We need the second-stage driving gear of an actuator's reducer, 1,000 a year. It is fixed on a 10 mm ground pin that turns in two bearings, whose facing sides are 26 mm apart; the inner rings there are 12.9 mm across.

Measured from the rear bearing's face, it drives a 54-tooth, module 1 spur gear at 1.5 to 14.5 mm, on a centre distance of 47 mm. It also carries the wheel that drives it, 9 mm wide and bored 20 mm, at 15.5 to 24.5 mm. That wheel has a keyway 1.66 mm deep, for a key 3.175 mm square and 8 mm long.

Torque is 8 N m when the motor stalls, in either direction, at about 390 rpm in normal running. The case is closed and greased. The teeth should outlast several sets of bearings.

The centre distance leaves no choice of teeth: 2 × 47 − 54 gives 40. The stall torque puts 8 / 0.020 = 400 N on them, about 80 MPa at the root over 13 mm of face. Strength is easy; wear is what counts, so I use 16MnCr5, turned, hobbed and case-hardened.

The teeth are 14.2 mm long and overlap the mating gear at both ends. Beyond them a 20.03 mm hub takes the wheel with a light press, and the end of the teeth is the wheel's shoulder. The hub lies well below the tooth roots, so the hob runs out freely. Its key seat is 1.7 mm deep with round ends, which keeps the key from wandering.

Small 12.6 mm bosses at both ends touch only the bearings' inner rings. The piece is 25.6 mm long, which leaves 0.2 mm at each side. Bore and hub are ground after hardening; the bore is 9.98 mm, for a press on the pin.

The model, in CadQuery:

```python
"""Intermediate pinion. Its axis is z; the rear bearing's face is at z = 14 (COVER_S) and the front bearing's at z = 40 (GEAR_FLOOR_S)."""

import math
import cadquery as cq

LEAD_IN = 0.3
MODULE, BACKLASH = 1, 0.08
Z_SECOND = 40
SECOND_S, WHEEL_S, WHEEL_WIDE, HUB_D, MIDDLE_PIN = 15.3, 29.5, 9, 20, (10, 40)
JOURNAL_D = 12.6
KEY_W = 3.175
HUB_KEY_LONG, HUB_KEY_SUNK = 8, 1.7
COVER_S = 14
GEAR_FLOOR_S = 40
END_PLAY = 0.2


def polar(r, angle):
    return (r * math.cos(math.radians(angle)), r * math.sin(math.radians(angle)))


def gear_outline(plane, module, teeth, backlash):
    """A 20 degree involute gear, square to its axis; a tooth stands on x."""
    pressure = math.radians(20)
    pitch_r = module * teeth / 2
    base, root, tip = pitch_r * math.cos(pressure), pitch_r - 1.25 * module, pitch_r + module
    involute = lambda a: math.tan(a) - a
    half = lambda r: math.degrees(math.pi / 2 / teeth - backlash / 2 / pitch_r + involute(pressure) - involute(math.acos(min(base / r, 1))))
    middle, step = (base + tip) / 2, 360 / teeth
    outline = plane.moveTo(*polar(root, -half(base)))
    for k in range(teeth):
        a = k * step
        if k:
            outline = outline.lineTo(*polar(root, a - half(base)))
        outline = (
            outline.lineTo(*polar(base, a - half(base)))
            .threePointArc(polar(middle, a - half(middle)), polar(tip, a - half(tip)))
            .lineTo(*polar(tip, a + half(tip)))
            .threePointArc(polar(middle, a + half(middle)), polar(base, a + half(base)))
            .lineTo(*polar(root, a + half(base)))
        )
    return outline.close()


SECOND_S0, SECOND_S1 = COVER_S + END_PLAY, GEAR_FLOOR_S - END_PLAY
HUB_S1 = WHEEL_S + WHEEL_WIDE + 0.4
HUB_KEY_S = WHEEL_S + WHEEL_WIDE / 2 + 0.2

teeth = gear_outline(cq.Workplane("XY", origin=(0, 0, SECOND_S)), MODULE, Z_SECOND, BACKLASH).extrude(WHEEL_S - SECOND_S)

hub = (
    cq.Workplane("XY", origin=(0, 0, SECOND_S))
    .circle((HUB_D + 0.03) / 2)
    .extrude(HUB_S1 - SECOND_S)
    .faces(">Z")
    .edges()
    .chamfer(LEAD_IN)
)

key_slot = (
    cq.Workplane("YZ", origin=(HUB_D / 2 - HUB_KEY_SUNK, 0, HUB_KEY_S))
    .slot2D(HUB_KEY_LONG, KEY_W, 90)
    .extrude(3)
)

pinion = (
    cq.Workplane("XY", origin=(0, 0, SECOND_S0))
    .circle(JOURNAL_D / 2)
    .extrude(SECOND_S1 - SECOND_S0)
    .union(hub)
    .union(teeth)
    .faces(">Z")
    .workplane()
    .hole(MIDDLE_PIN[0] - 0.02)
    .faces("<Z or >Z")
    .edges()
    .chamfer(LEAD_IN)
    .cut(key_slot)
)

result = pinion
```
